We need the top cover of a small indoor quadcopter, 50,000 a year. The origin is midway between the motors: y rearward, z up from the floor.

It closes a hull whose rim lies at z = 33, 39.6 wide, from y = -35.2 to 36.8, with corners of radius 13.8. The hull's flank walls are 0.9 thick there. Inside, four ledges face down at z = 25. Their edges are at x = ±17.9, centred on y = -21.6 and 13.5. The hull's front lip has its inner face at y = -33.6. Two arches rise to z = 35.2, and the front one faces forward at y = -13.

A 25 x 7 antenna film must lie flat under the cover, at least 10 above the cell's top at z = 30.9. Propellers turn above z = 44. The cover carries 10 g, and pupils lift the 110 g craft by it. It must come off without tools.

The ledges inside the hull suggest a snap fit, so the cover needs no screws. I mould it in PC-ABS, which is tough and springy enough for hooks.

The dome has a wall of about 1 mm and ends at z = 43.7, under the propellers. Its inside is flat at z = 42.7 over an area that takes the antenna film, 11.6 above the cell.

Four hooks, 3 wide and about 1 thick, reach down inside the flanks and catch 0.5 under the ledges, with 0.15 of play. Over a free length of 8.2, springing in by 0.5 strains them by 1.5 × 1.07 × 0.5 / 8.2² = 1.2%. Squeezing the flanks moves the hooks inward and frees them; a hard squeeze while lifting the craft could do so too.

A tab behind the front lip stops the cover sliding forward, and two ribs against the front arch stop it sliding back. The hooks' barbs are undercuts, so the mould has a slide on each side.

The part in CadQuery (millimetres):

```python
"""Canopy."""

from math import cos, radians, tan
import cadquery as cq

DRAFT = 0.6  # on deep walls
RIB_DRAFT = 1.0
NOSE_Y = -39.5
KEEL_Z, DECK_Z = 14, 33
BROW = [(26.5, 0, 12, 1.1), (29, 0.4, 12.2, 1.2), (31.2, 1.9, 13, 1.5), (DECK_Z, 4.1, 14, 1.6)]
PORTAL_Y = (-13, 25.2)
HOOK_Y, HOOK_W, HOOK_X, HOOK_Z, HOOK_CATCH, HOOK_PLAY = (-21.6, 13.5), 3, 17.8, 25, 0.5, 0.15
CANOPY = [(DECK_Z, 19.7, -34.9, 35.8, 14, 14), (36, 18.1, -32.7, 33.7, 13, 13), (39, 15.9, -29.8, 31.1, 11.5, 11.3), (41.5, 13.5, -26.6, 28.4, 10, 9.3),
          (43, 11.3, -23, 25.9, 8.5, 7.6), (43.7, 8.4, -17.5, 22.6, 6.5, 5.6)]
CANOPY_ROOM = [(32, 19, -34.3, 35.2, 13.2, 13.2), (35.5, 17.2, -31.8, 32.8, 12.1, 12.1), (38.4, 15.1, -29.1, 30.3, 10.7, 10.5), (40.7, 12.9, -26.1, 27.8, 9.4, 8.7),
               (42.1, 10.9, -22.6, 25.5, 8.1, 7.2), (42.7, 8.3, -17.4, 22.5, 6.4, 5.5)]


def lean(height, angle=DRAFT):
    return abs(height) * tan(radians(angle))


def outline(z, hw, y0, y1, r0, r1):
    """A level outline with round corners, r0 in front and r1 behind."""
    k0, k1 = (r * (1 - cos(radians(45))) for r in (r0, r1))
    return (
        cq.Workplane("XY", origin=(0, 0, z))
        .moveTo(hw - r0, y0)
        .threePointArc((hw - k0, y0 + k0), (hw, y0 + r0))
        .lineTo(hw, y1 - r1)
        .threePointArc((hw - k1, y1 - k1), (hw - r1, y1))
        .lineTo(r1 - hw, y1)
        .threePointArc((k1 - hw, y1 - k1), (-hw, y1 - r1))
        .lineTo(-hw, y0 + r0)
        .threePointArc((k0 - hw, y0 + k0), (r0 - hw, y0))
        .close()
        .val()
    )


def skin(rows):
    return cq.Workplane(obj=cq.Solid.makeLoft([outline(*row) for row in rows]))


def block(x0, x1, y0, y1, z0, z1, draft):
    """A block that has its size at z0 and leans in by the draft toward z1."""
    t = lean(z1 - z0, draft)
    return (
        cq.Workplane("XY", origin=((x0 + x1) / 2, (y0 + y1) / 2, z0))
        .rect(x1 - x0, y1 - y0)
        .workplane(offset=z1 - z0)
        .rect(x1 - x0 - 2 * t, y1 - y0 - 2 * t)
        .loft(ruled=True)
    )


def canopy_fittings():
    """Four hooks, which let go when the flanks are squeezed, and tabs that centre it in the frame."""
    root = DECK_Z + 3.2
    hook = [(HOOK_X - 1.15, root), (HOOK_X - 1, HOOK_Z - 1.8), (HOOK_X + 0.05, HOOK_Z - 1.8), (HOOK_X + HOOK_CATCH + 0.1, HOOK_Z - 0.5), (HOOK_X + HOOK_CATCH + 0.1, HOOK_Z - HOOK_PLAY),
            (HOOK_X, HOOK_Z - HOOK_PLAY), (HOOK_X, DECK_Z), (HOOK_X + 1, DECK_Z), (HOOK_X - 0.7, root)]
    sides = [
        cq.Workplane("XZ", origin=(0, y, 0)).polyline(hook).close().extrude(3, both=True)
        .intersect(block(10, 25, y - HOOK_W / 2 - 0.1, y + HOOK_W / 2 + 0.1, root, HOOK_Z - 2, DRAFT))
        for y in HOOK_Y
    ]
    y = PORTAL_Y[0] - 0.1  # ribs that stand against the front arch
    sides.append(
        cq.Workplane("XZ", origin=(0, y + 1, 0))
        .polyline([(15.6, DECK_Z + 0.3), (18.9, DECK_Z + 0.3), (17.4, 36), (15.5, 38.4)])
        .close()
        .extrude(3)
        .intersect(block(10, 25, y - 1.3, y, 39, DECK_Z, DRAFT))
    )
    _, back, _, wall = BROW[-1]
    front = NOSE_Y + lean(DECK_Z - KEEL_Z) + back + wall + 0.1
    tab = block(-4, 4, front, front + 1.2, DECK_Z + 1.9, DECK_Z - 1, RIB_DRAFT)
    return [*sides, *(s.mirror("YZ") for s in sides), tab]


def make_canopy():
    canopy = skin(CANOPY).cut(skin(CANOPY_ROOM))
    for fitting in canopy_fittings():
        canopy = canopy.union(fitting)
    return canopy


result = make_canopy()
```
